Above the circuit board of a robot joint, one part must cool the motor's transistors and hold several small units. Origin on the joint's axis, x toward the side port.

- Three posts at radius 36, at 60°, 180° and 300°, have pilots of 3.96 and M3 studs above.
- Solenoid with an M8 x 0.5 neck, 3 long, at radius 21.5, 120°. Its push rod may stray 0.3 at most.
- Flanged bearing, 15 outside, on the axis.
- Encoder reader: two M2 screws at x -17, y ±6.5.
- Soft heat pad, 8 x 15, centred at x 22, y 4.
- Plugs that must be pulled upward: x 27 to 35, y -14 to 13; x -14 to 6, y -38 to -29; x -23 to -16, y -15 to -11; x -1 to 6, y 13 to 39.
- It lies in a bore of 81.
- 3,000 a year.

One flat plate does all of this, so I cut it by laser from 5052-H32 sheet, with no bends. The alloy conducts heat well, and 3 mm is just the length of the solenoid's neck: six turns of its fine thread.

The outline is an 80 mm disc, opened from the edge wherever a plug has to come out. The opening on the port side begins at x 26.5, so the heat pad, which ends at x 26, is still fully covered. Corners have 1.5 mm radii.

The push rod's 0.3 mm sets the accuracy. Two post holes, at 60° and 300°, are reamed to 4.0 and locate the plate like dowels. The third is 4.3 and only holds, since three close holes would fight each other.

The bearing's hole is 15.03, for retaining compound. The laser holds only about 0.1 mm, so this hole too is cut undersize and then reamed. The reader's and the solenoid's holes are tapped in the plate, which saves nuts in a crowded space.

The model, in CadQuery:

```python
"""Heat sink plate size 2."""

import math
import cadquery as cq

WALL = 2.5
TUBE_BEARING_OD = 15
TUBE_BEARING_SEAT = TUBE_BEARING_OD + 0.03
BRAKE_R = 21.5
BRAKE_ANGLE = 120
SOLENOID_NECK = 8
READER_SCREWS = [(-17, -6.5), (-17, 6.5)]
POST_ANGLES = (60, 180, 300)  # from the side port
POST_PILOT = 4
POST_CLEAR = 4.3
SINK_T = 3


def polar(r, angle):
    return r * math.cos(math.radians(angle)), r * math.sin(math.radians(angle))


BRAKE_AT = polar(BRAKE_R, BRAKE_ANGLE)

d = 86  # base and shoulder
r = d / 2
plate_d = d - 2 * WALL - 1
post_r = r - 7
posts = [polar(post_r, angle) for angle in POST_ANGLES]

plate = (
    cq.Workplane("XY")
    .circle(plate_d / 2)
    .extrude(SINK_T)
    # open over the plugs
    .moveTo(r - 16.5 + r / 2, 0).rect(r, 29).extrude(SINK_T, combine="cut")
    .moveTo(-6, -14 - r / 2).rect(25, r).extrude(SINK_T, combine="cut")
    .moveTo(-20, -10.3 - r / 2).rect(14, r).extrude(SINK_T, combine="cut")
    .moveTo(1.75, 12.8 + r / 2).rect(10.5, r).extrude(SINK_T, combine="cut")
    .edges("|Z")
    .fillet(1.5)
)

plate = (
    plate.faces(">Z")
    .workplane(origin=(0, 0, SINK_T))
    .hole(TUBE_BEARING_SEAT)
    .pushPoints(posts[::2])  # two posts locate it, the third only holds
    .hole(POST_PILOT)
    .pushPoints([posts[1]])
    .hole(POST_CLEAR)
    .pushPoints([BRAKE_AT])
    .hole(SOLENOID_NECK)  # M8 x 0.5
    .pushPoints(READER_SCREWS)
    .hole(2)
)

result = plate
```
